Seven cameras and three depth cameras in a robot's mast look out along one upright centreline through openings up to 90 mm wide in an aluminium plate. They need a clear, wipeable window in front. Heights are from the floor. Parts below and above leave room from 310 to 1,852 mm; frosted panes begin 52.8 mm to each side. On the plate stand ten screw heads, 7.6 mm across and 2.2 high: at 20 mm each side of the centreline at 335, 755, 1,595 and 1,810 mm, and at 31 mm each side at 1,175 mm. A stop button with a 40 mm head comes through on the centreline at 1,175 mm. Temperature runs from 5 to 40 °C. 150 a year.

Heat sets the details. Acrylic grows about 47 millionths per kelvin more than the aluminium behind it; over 1,538 mm and 20 K that is 1.4 mm, or 0.7 mm at each end. So the pane must not be clamped.

I cut one flat piece of clear 3 mm acrylic, 104 x 1,538 mm, from 312 to 1,850 mm. It has 2 mm free at top and bottom and is held by 1 mm foam tape along both edges, outside the 90 mm openings. The tape shears as the pane grows.

The plate's screws pass it by. Ten 11 mm holes leave 1.7 mm round each head, more than the pane moves there, and the heads stay below the outer face, which is 4 mm off the plate. The stop button gets a 44 mm hole, 2 mm clear all round. No hole lies in front of a lens.

The model, in build123d:

```python
"""Centre pane, drawn lying flat: y is the height from the floor, and z = 0 is the back, toward the plate."""

from build123d import *

CAP_Z = 1852
STAY_Z = (335, 755, 1595, 1810)
STAY_SCREW_Y = 20
MAST_STOP_AT = (262, 1175)
MAST_STOP_HOLE = 44
STOP_STANDOFF_Y = 31
PANE_T = 3
FACE_LOW = 312
CENTRE_PANE_W = 104
PANE_END_GAP = 2
PANE_HOLE = 11
UP = (Align.CENTER, Align.CENTER, Align.MIN)
SIDES = (-1, 1)
PANE_TOP = CAP_Z - PANE_END_GAP
FACE_SCREWS = [(s * y, z) for y, z in [*((STAY_SCREW_Y, z) for z in STAY_Z), (STOP_STANDOFF_Y, MAST_STOP_AT[1])] for s in SIDES]


def block(x, y, z, mode=Mode.ADD):
    """A box between two values on each axis."""
    with Locations(tuple(sum(span) / 2 for span in (x, y, z))):
        Box(*(abs(b - a) for a, b in (x, y, z)), mode=mode)


def rod(d, low, high, places=((0, 0),), mode=Mode.ADD):
    with Locations(*[(x, y, low) for x, y in places]):
        Cylinder(d / 2, high - low, align=UP, mode=mode)


CUT = Mode.SUBTRACT

with BuildPart() as pane:
    block((-CENTRE_PANE_W / 2, CENTRE_PANE_W / 2), (FACE_LOW, PANE_TOP), (0, PANE_T))
    rod(PANE_HOLE, 0, PANE_T, FACE_SCREWS, CUT)
    rod(MAST_STOP_HOLE, 0, PANE_T, [(0, MAST_STOP_AT[1])], CUT)

result = pane.part
```
